- Jaw of a miniature gripper that holds plastic sprues of 2 to 7 mm. Two face each other; 6,000 are needed a year.
- Datum: pivot axis with the jaw closed, x outward, y toward the tip. The gripper's centre line is at x = -7.5, where the jaws meet.
- Pivot: 3 mm hardened dowel. The slot is 4.1 mm wide, with inner corners of 1.6 mm radius, and stepped: outward of x = -2.5 it ends at y = -17.5, and from there in to its floor at x = -5.2 it ends at y = -12.4. Behind y = -6.1 there is no floor: the slot opens into the piston's 8 mm cylinder.
- Piston nose: R25 arc with a 25° slope at its 5.6 mm tip. The tip moves from y = -10.6 to -6.1 and must close the jaw by 12°.
- Opening spring: 2.4 mm diameter, across the gripper at y = 4.5, 15 mm long with the jaws open, up to 2.6 N.
- Grip: up to 8 N, 19 mm from the pivot. Reach about 29 mm.
- Greased; three million cycles a year in oily air.

Bending hardly matters here. At the pivot it is 8 x 19 = 152 N·mm, little for a steel jaw 4 mm thick. Wear at the piston matters, so the jaw is 42CrMo4, hardened, ground on its flanks and nickel plated. Six thousand a year pay for a simple wax tool, and investment casting brings out cam, teeth and outline together.

The tail carries a cam of 12 mm radius, centred 7.7 mm outside the pivot and 4.8 mm behind it. The nose meets it at 19 to 24° over the whole swing, so the grip stays nearly even.

Twelve notches, 1.5 mm apart and 0.5 mm deep, leave narrow crests that bite into the sprue. Closed jaws keep 0.1 mm between crests.

Behind the cam both flanks are bevelled by 1.7 mm, so the tail can't wedge in the slot's round corners. The 2.9 mm spring pocket is square to the spring at half swing.

The part in OpenSCAD (millimetres):

```openscad
// Small jaw.

$fn = 192;
eps = 0.01;

LEAD_IN = 0.3;  // chamfer at holes and ends
PIN_D = 3;
PIVOT_D = 3.06;  // running fit in the jaw, room for the nickel included
CREST_GAP = 0.05;  // from the closed teeth to the centre line

pivot_x = 7.5;
jaw_thick = 4;
shoulder = 8.8;
neck = -3;
neck_r = 1.5;
tip = [-3.2, 29.4];  // outer corner and inner length of the tip
tip_length = 28.7;
back = [4, -1.3];  // knuckle of the back
tail_x = 5.7;
tail_knee = -12;
tail_end = -14.5;
heel = [3.4, 1.2];
cam_centre = [7.7, -4.8];
cam_r = 12;
cam_front = 17;
cam_rear = 38;
tail_bevel = 1.7;

// shallow serration with sharp crests
teeth = 12;
tooth_pitch = 1.5;
tooth_width = 1.3;
tooth_depth = 0.5;
first_tooth = 10.5;

spring_outer = 2.4;
spring_fitted = 15;
spring_pocket = 2.9;
spring_y = 4.5;

// relief ahead of a tail's cam and behind it
FLANK_ANGLE = 12;
STEP_ANGLE = 7;

// corners of the castings
tooth_r = 0.5;
corner_r = 0.8;
heel_r = 1;
hollow_r = 1.5;
flank_r = 5;
back_r = 8;

swing = 12;
crest = CREST_GAP - pivot_x;

// A point turned about the origin.
function turned(p, angle) =
    [p.x * cos(angle) - p.y * sin(angle), p.x * sin(angle) + p.y * cos(angle)];

// The point of a tail's cam that faces inward and by that angle to the rear.
function on_cam(angle) = cam_centre - turned([cam_r, 0], angle);

// The arc that rounds corner b between its neighbours a and c.
function rounded(a, b, c, r) =
    let (
        u = (a - b) / norm(a - b),
        v = (c - b) / norm(c - b),
        half = acos(u * v) / 2,
        centre = b + (u + v) / norm(u + v) * r / sin(half),
        side = sign(cross(b - a, c - b)),
        turn = 180 - 2 * half,
        start = atan2(-u.y, -u.x) - 90 * side,
        steps = ceil(turn * $fn / 360)
    )
    [for (k = [0 : steps]) centre + turned([r, 0], start + side * turn * k / steps)];

front = on_cam(cam_front);
rear = on_cam(cam_rear);

// [x, y, radius] anticlockwise from the rear end of the cam round to its front end, without the teeth
jaw_corners = [
    [rear.x, rear.y, 0],
    [heel[1], rear.y + (heel[1] - rear.x) * tan(STEP_ANGLE), hollow_r],
    [heel[0], tail_end, heel_r],
    [tail_x, tail_end, heel_r],
    [tail_x, tail_knee, back_r],
    [back.x, back.y, back_r],
    [tip.x, tip.y, corner_r],
    [crest, tip_length, tooth_r],
    [crest, shoulder, tooth_r],
    [neck, shoulder, neck_r],
    [neck, front.y + (neck - front.x) / tan(FLANK_ANGLE), flank_r],
    [front.x, front.y, 0]
];

function corner(i) = [jaw_corners[i].x, jaw_corners[i].y];

module outline() {
    last = len(jaw_corners) - 1;
    cam_steps = ceil((cam_rear - cam_front) * $fn / 360);
    polygon(concat(
        [corner(0)],
        [for (i = [1 : last - 1])
            each rounded(corner(i - 1), corner(i), corner(i + 1), jaw_corners[i][2])],
        [corner(last)],
        [for (k = [1 : cam_steps - 1])
            on_cam(cam_front + (cam_rear - cam_front) * k / cam_steps)]
    ));
}

// What is taken off both flanks behind the cam, to clear the round corners of the slot
module tail_bevels() {
    top = jaw_thick / 2;
    over = 0.6;
    translate(rear)
        rotate(STEP_ANGLE)
            rotate([90, 0, 90])
                linear_extrude(height = 2 * (heel[1] - rear.x - over), center = true)
                    for (side = [0, 1])
                        mirror([0, side])
                            polygon([
                                [-over, top - tail_bevel - over],
                                [tail_bevel + over, top + over],
                                [-over, top + over]
                            ]);
}

// A jaw's outline with its teeth, as cast
module jaw_blank() {
    difference() {
        linear_extrude(height = jaw_thick, center = true)
            difference() {
                outline();
                for (k = [0 : teeth - 1])
                    translate([crest, first_tooth + k * tooth_pitch])
                        polygon([
                            [0, -tooth_width / 2], [tooth_depth, 0],
                            [0, tooth_width / 2], [-tooth_depth, 0]
                        ]);
            }
        tail_bevels();
    }
}

module pivot_hole() {
    mouth_r = PIN_D / 2 + LEAD_IN;
    cylinder(h = jaw_thick + 2 * eps, d = PIVOT_D, center = true);
    for (side = [0, 1])
        mirror([0, 0, side])
            translate([0, 0, jaw_thick / 2 - mouth_r])
                cylinder(h = mouth_r + eps, r1 = 0, r2 = mouth_r + eps);
}

// The floor of the opening spring's pocket is square to the spring at half swing, so the spring bows alike each way.
module spring_pocket() {
    half = swing / 2;
    x = (spring_fitted + spring_outer * tan(half)) / 2 - pivot_x;
    translate(turned([x, spring_y], swing))
        rotate([0, -90, half])
            cylinder(h = jaw_thick, d = spring_pocket);
}

difference() {
    jaw_blank();
    pivot_hole();
    spring_pocket();
}
```
